A carriage has two upright side plates, one on each side of a beam. This part joins them below the beam and takes the pull of the drive belt.

Datum: the part's centre; x runs along the beam, y across it.
- The side plates' inner faces are at y = ±205 and must stay parallel. On one level, each has M10 clearance holes at x = ±110 and ±215, and seats for 8 mm dowels at x = ±180.
- The belt's two ends lie on top, under clamps 120 × 100 mm centred at x = ±330. Their M8 threads are at ±40 by ±39 from each clamp's centre.
- Two bars hang below at x = ±172, with M8 threads at y = ±45.
- Inductive switches above, at y = −90, must see metal out to x = ±445.

The belt pulls up to 3,000 N. The part travels, so keep it light. We make 60 a year; our mill takes 1 m.

Weight and the threaded edges point to 20 mm plate in 6061-T6. An M10 thread in the edge then keeps 5 mm of metal on each side.

The outline is laser-cut with stock on the two edges that meet the side plates. These edges are then milled to 410 mm, since they set the carriage's width and keep its sides parallel. They are 520 mm long, which takes in all four screws and both dowels.

Beyond them the plate tapers to 240 mm wide at x = ±445. These ends carry the belt clamps and also trip the switches, so no separate flags are needed.

Each edge has four M10 threads 25 mm deep, and two 8 mm holes in which the dowels are pressed. Clamps and bars are screwed through plain 9 mm holes. A 290 × 240 mm window with 40 mm corners saves 3.7 kg. The plate is painted, except for the milled edges and the holes in them, which are masked.

The part in build123d (millimetres):

```python
"""Tie plate. The origin is at its middle in x and y, and on its underside in z; the belt lies on top."""

from build123d import *

SWITCH_X = 1400
TRAVEL_LIMIT = 70
KEEPER_X = 172
KEEPER_SCREW = 45
TRAVEL = 1025
PLATE_IN = 205
TIE_T = 20
TIE_SCREWS = (-215, -110, 110, 215)
TIE_EDGE = 260
TIE_TIP = SWITCH_X - TRAVEL + TRAVEL_LIMIT
DOWEL = 8
DOWEL_IN = 16
TIE_DOWELS = (-180, 180)
CLAMP_X = 330
CLAMP_SCREWS = [(x, y) for x in (-40, 40) for y in (-39, 39)]
PITCH = {4: 0.7, 5: 0.8, 6: 1, 8: 1.25, 10: 1.5, 12: 1.75, 14: 2, 16: 2}  # ISO 261 coarse
CLEAR = {4: 4.5, 5: 5.5, 6: 6.6, 8: 9, 10: 11, 12: 13.5, 14: 15.5, 16: 17.5}  # ISO 273 medium
EX, EY, EZ = Vector(1, 0, 0), Vector(0, 1, 0), Vector(0, 0, 1)
BOTH = (-1, 1)
CUT = Mode.SUBTRACT


def at(x, y, z, up=EZ, along=None):
    return Plane((x, y, z), x_dir=along or (EY if abs(up.X) > 0.9 else EX), z_dir=up).location


def boss(d, length, points=((0, 0),), way=EZ, mode=Mode.ADD):
    """A cylinder from each point along the way."""
    with Locations(*[at(*Vector(p), way) for p in points]):
        Cylinder(d / 2, length, align=(Align.CENTER, Align.CENTER, Align.MIN), mode=mode)


def holes(d, depth, points=((0, 0),), way=EZ):
    boss(d, depth, points, way, CUT)


def tapped(m, depth, points, way=EZ):
    """Blind threads, drilled three pitches deeper than they are tapped."""
    holes(m, depth, points, way)
    holes(m - PITCH[m], depth + 3 * PITCH[m], points, way)


def dowel_holes(points, way):
    holes(DOWEL, DOWEL_IN + 3, points, way)


def outline(points, radius=0):
    with BuildSketch() as sketch:
        with BuildLine():
            Polyline(*points, close=True)
        make_face()
        if radius:
            fillet(sketch.vertices(), radius)
    return sketch.sketch


def mirrored(half):
    return [*half, *[(-x, y) for x, y in half[::-1]]]


def tie_blank(stock=0):
    """The plate as it is cut, with so much stock on the two edges that space the carriage plates."""
    with BuildPart() as plate:
        with BuildSketch():
            add(outline(mirrored([(TIE_EDGE, -PLATE_IN), (TIE_TIP, -120), (TIE_TIP, 120), (TIE_EDGE, PLATE_IN)])))
            Rectangle(2 * TIE_EDGE, 2 * (PLATE_IN + stock))
            RectangleRounded(290, 240, 40, mode=CUT)
        extrude(amount=TIE_T)
    return plate.part


with BuildPart() as plate:
    add(tie_blank())
    holes(CLEAR[8], TIE_T, [(s * CLAMP_X + x, y) for s in BOTH for x, y in CLAMP_SCREWS] + [(s * KEEPER_X, k * KEEPER_SCREW) for s in BOTH for k in BOTH])
    for s in BOTH:
        tapped(10, 25, [(x, s * PLATE_IN, TIE_T / 2) for x in TIE_SCREWS], EY * -s)
        dowel_holes([(x, s * PLATE_IN, TIE_T / 2) for x in TIE_DOWELS], EY * -s)

result = plate.part
```
